Please design the outer segment of a prosthetic little finger, 120 a year. Datum: the middle joint's pin; x to the tip, y to the back.

- Two 2.5 x 13 mm pins, knurled to 2.7 mm at one end, at (0, 0) and (13.5, -0.5).
- On the joint turns the first segment: 8.4 mm wide over its bushes, with a rounded hood of 5 mm radius.
- Two steel plates, 0.8 mm thick, centred 4.7 mm either side of the middle, sit on both pins and carry the links' pull.
- A loose cross pin, 2.5 mm thick with a 2.2 mm waist and 10.2 mm long, rests at (4.33, -2.5) and slides 4 mm at 45° toward tip and back in slots in the plates, against a spring 3.5 mm across and 8.5 mm long.
- Two steel links, 0.8 mm thick and centred 3.75 mm either side of the middle, pull on the cross pin with eyes of 2 mm radius.
- Soft fingertip: 11.8 mm across and 5.4 mm long, seated at (22.5, -7.2) and pointing 46° down. Its socket is 3.2 mm deep, 5.6 mm wide at the mouth and 6.6 mm inside.

The next finger allows 16 mm of width. Worst load: 60 N on the tip. Worn bare, in rain.

The shell needs a fork, two thin slits and a slanted blind bore inside a smooth curved skin. Printing PA12 powder makes all of that in one piece, and 120 a year would not pay for a mould.

The body is 13.8 mm wide and 14 mm high. It runs straight for 10 mm, then bends 46° on a 13 mm radius to meet the fingertip. The fork is 9 mm wide and clears the hood by 0.5 mm all round. Slits of 1.0 mm take the steel plates, and a 3.9 mm bore guides the spring.

Since the plates take the links' pull, the nylon sees only the tip's moment. With 60 N about 28 mm out, the far pin takes 60 × 28 / 13.5 = 124 N and the joint pin 64 N. The 13 mm pin reaches 1.3 mm into each cheek there, so they bear 64 / (2 × 1.3 × 2.5) = 10 MPa.

Pin holes are 2.48 mm, reamed after printing, since printed holes vary by more than the 0.02 mm of press. The program draws them at this finished size; for the print they must be drawn at 2.2 mm, so that even a hole that comes out large leaves the reamer something to cut. The pins' knurled ends bite into the nylon and hold them. A beaded peg, 6.6 mm at its head, holds the fingertip, which is also bedded in silicone adhesive on primer, as the bead alone would let it be pulled off.

The part in CadQuery (millimetres):

```python
"""Small outer shell."""

import math
import cadquery as cq

PRINTED_SMALL = 0.02
MIDDLE_PIN = 2.5
LINK_T = 0.8
LINK_EYE_R = 2
LINK_Z = 3.75
CRANK = (5, -30)  # radius and angle of the cross pin at rest, called the crank pin below
CHEEK_Z, CHEEK_R, CHEEK_TAIL, CHEEK_PLAY = 4.7, 2.5, (13.5, -0.5), 0.1  # steel plates inside the outer shell, which carry its pins
CRANK_WAIST = (2.2, 4)
GIVE, GIVE_ANGLE, GIVE_SLOT = 4, 45, MIDDLE_PIN + 0.2  # the crank pin's slot in the plates: a finger that is pushed on its back or end folds 50 deg
RETURN_D = 3.5
RETURN_L = 8.5
MIDDLE_ANGLE = 20
STRAIGHT, BEND_R, BEND, LAST = 10, 13, 46, 4.5
WIDTH, HEIGHT, TIP_D, BARREL, FULLNESS = 13.8, 14, 11.8, 13.5, 3.2
VISOR_R = 5
SLOT_W = 9
SHELL_GAP = 0.5  # between printed shells that move past each other
PEG_NECK, PEG_HEAD, PEG_L, PEG_NECK_L = 5.6, 6.6, 3.2, 1.2


def polar(radius, angle):
    return cq.Vector(radius * math.cos(math.radians(angle)), radius * math.sin(math.radians(angle)), 0)


def corner(radius, angle, start=(0, 0)):
    p = polar(radius, angle)
    return start[0] + p.x, start[1] + p.y


def running(steps):
    """Running totals, from 0."""
    totals = [0]
    for step in steps:
        totals.append(totals[-1] + step)
    return totals


def eased(rows, count):
    """Rows at even steps, on curves that pass through the given ones and never overshoot them."""
    steps = [math.hypot(b[0] - a[0], 0.7 * max(abs(v - u) for u, v in zip(a[1:4], b[1:4]))) for a, b in zip(rows, rows[1:])]
    rates = [[(v - u) / step for u, v in zip(a, b)] for a, b, step in zip(rows, rows[1:], steps)]
    slopes = [rates[0], *([2 * p * q / (p + q) if p * q > 0 else 0 for p, q in zip(a, b)] for a, b in zip(rates, rates[1:])), rates[-1]]
    marks, out = running(steps), []
    for i in range(count):
        run = marks[-1] * i / (count - 1)
        k = min(sum(mark <= run for mark in marks), len(steps)) - 1
        t, h = (run - marks[k]) / steps[k], steps[k]
        weights = ((1 + 2 * t) * (1 - t) ** 2, t * (1 - t) ** 2 * h, t * t * (3 - 2 * t), t * t * (t - 1) * h)
        out.append([sum(w * v for w, v in zip(weights, column)) for column in zip(rows[k], slopes[k], rows[k + 1], slopes[k + 1])])
    return out


def dome(depth):
    """Steps that close a rounded end: how far along."""
    return [(depth * math.cos(math.radians(a)), math.sin(math.radians(a))) for a in (70, 52, 36, 20, 6)]


def superellipse(angle, fullness):
    """A point of a unit section: fullness 2 is a circle, 6 nearly a square."""
    c, s = math.cos(math.radians(angle)), math.sin(math.radians(angle))
    reach = (abs(c) ** fullness + abs(s) ** fullness) ** (-1 / fullness)
    return reach * c, reach * s


def spaced(loop, count):
    """Evenly spaced points along a closed run of points."""
    run, points = running(map(math.dist, loop, loop[1:])), []
    for k in range(count):
        s = run[-1] * k / count
        i = sum(mark <= s for mark in run) - 1
        t = (s - run[i]) / (run[i + 1] - run[i])
        points.append(tuple(p + (q - p) * t for p, q in zip(loop[i], loop[i + 1])))
    return points


def oval(a0, a1, half, fullness, count):
    """A section from a0 to a1 and half to each side."""
    unit = [superellipse(angle, fullness) for angle in range(180, 541, 2)]
    return spaced([((a0 + a1) / 2 + c * (a1 - a0) / 2, s * half) for c, s in unit], count)


def skin(rings):
    """One smooth solid through closed rings of points."""
    return cq.Solid.makeLoft([
        cq.Wire.assembleEdges([
            cq.Edge.makeSpline([cq.Vector(*p) for p in ring], periodic=True, parameters=list(range(len(ring) + 1)))
        ])
        for ring in rings
    ])


def spine(along):
    """A place on the middle line of an outer shell: straight, a fixed bend, straight again."""
    arc = BEND_R * math.radians(BEND)
    turn = BEND * min(max(along - STRAIGHT, 0), arc) / arc
    start, rest = min(along, STRAIGHT), max(along - STRAIGHT - arc, 0)
    return cq.Location((start, -BEND_R, 0), (0, 0, 1), -turn) * cq.Location((rest, BEND_R, 0))


def cheek_corners():
    """Middle pin, crank pin, tail pin, and the far end of the crank pin's slot."""
    return [(0, 0), corner(*CRANK), CHEEK_TAIL, corner(GIVE, GIVE_ANGLE, corner(*CRANK))]


def cheek_way(z0, z1):
    """What a cheek plate sweeps as the shell slides on along the spring's axis, between two levels."""
    pivot, _, tail, slot_end = cheek_corners()
    return (
        cq.Workplane("XY", origin=(0, 0, z0))
        .polyline([pivot, corner(-15, GIVE_ANGLE, pivot), corner(-15, GIVE_ANGLE, tail), tail, slot_end])
        .close()
        .offset2D(CHEEK_R + 2 * CHEEK_PLAY, "arc")
        .extrude(z1 - z0)
    )


def peg_profile():
    """A bead with a lead-in, over which the tip is stretched."""
    neck, head = PEG_NECK / 2, PEG_HEAD / 2
    return [(neck, PEG_NECK_L - 0.3), (head, PEG_NECK_L + 0.2), (head, PEG_NECK_L + 0.8), (neck - 0.6, PEG_L), (0, PEG_L)]


end, high, wide = STRAIGHT + BEND_R * math.radians(BEND) + LAST, HEIGHT / 2, WIDTH / 2
barrel = [(-along, high * f, BARREL / 2 * f**0.38, FULLNESS) for along, f in dome(high)[::-1]]
rows = barrel + [(0, high, BARREL / 2, FULLNESS), (0.55 * end, high, wide, 2.5),
    (0.8 * end, high - 0.3, wide - 0.2, 2.25), (end, TIP_D / 2, TIP_D / 2, 2)]
rings = [[(spine(s) * cq.Location((0, y, z))).toTuple()[0] for y, z in oval(-h, h, w, n, 16)] for s, h, w, n in eased(rows, 28)]
crank = corner(*CRANK)

peg = (
    cq.Workplane("XZ")
    .polyline([(0, -1), (PEG_NECK / 2, -1), *peg_profile()])
    .close()
    .revolve(360, (0, 0, 0), (0, 1, 0))
)
tip_seat = spine(end) * cq.Location((0, 0, 0), (0, 1, 0), 90)
shell = cq.Workplane(obj=skin(rings)).union(cq.Workplane(obj=peg.val().moved(tip_seat)))

# Fork round the first segment, its hood (the visor) and the links
hood = corner(VISOR_R + SHELL_GAP, 90 + MIDDLE_ANGLE)
fork = (
    cq.Sketch()
    .circle(VISOR_R + SHELL_GAP)
    .polygon([(0, 0), hood, corner(3, 180 + MIDDLE_ANGLE, hood), corner(12, 140),
        (-12, -12), (crank[0] + 4.2, -12), (crank[0] + 2.5, crank[1]), (0, 0)])
    .push([crank])
    .circle(LINK_EYE_R + SHELL_GAP)
    .reset()
    # Room for the cross pin's slide, 0.15 mm clear of it at each end; the slots in the steel plates stop the pin
    .push([corner(GIVE / 2, GIVE_ANGLE, crank)])
    .slot(GIVE + MIDDLE_PIN - GIVE_SLOT, MIDDLE_PIN + SHELL_GAP, angle=GIVE_ANGLE)
    .reset()
    .clean()
)
shell = shell.cut(cq.Workplane("XY").placeSketch(fork).extrude(SLOT_W / 2, both=True))

# Slits for the cheek plates, room for the links of a folded finger, and the return spring's bore
slit, reach = LINK_T / 2 + CHEEK_PLAY, cheek_corners()[3][0] + LINK_EYE_R + SHELL_GAP
room = cq.Workplane("XY").box(reach, 24, 12, centered=(False, True, True))
for side in (1, -1):
    shell = shell.cut(cheek_way(side * CHEEK_Z - slit, side * CHEEK_Z + slit))
    shell = shell.cut(cheek_way(*sorted((side * (LINK_Z - 0.75), side * CHEEK_Z))).intersect(room))

# the return spring's foot, on the crank pin
on_give = cq.Plane(
    origin=polar(*CRANK) + polar(CRANK_WAIST[0] / 2, GIVE_ANGLE),
    xDir=polar(1, GIVE_ANGLE - 90),
    normal=polar(1, GIVE_ANGLE),
)
shell = shell.cut(cq.Workplane(on_give).circle(RETURN_D / 2 + 0.2).extrude(RETURN_L))
shell = shell.cut(
    cq.Workplane("XY")
    .pushPoints([(0, 0), CHEEK_TAIL])
    .circle((MIDDLE_PIN - PRINTED_SMALL) / 2)
    .extrude(WIDTH, both=True)
)

result = shell
```
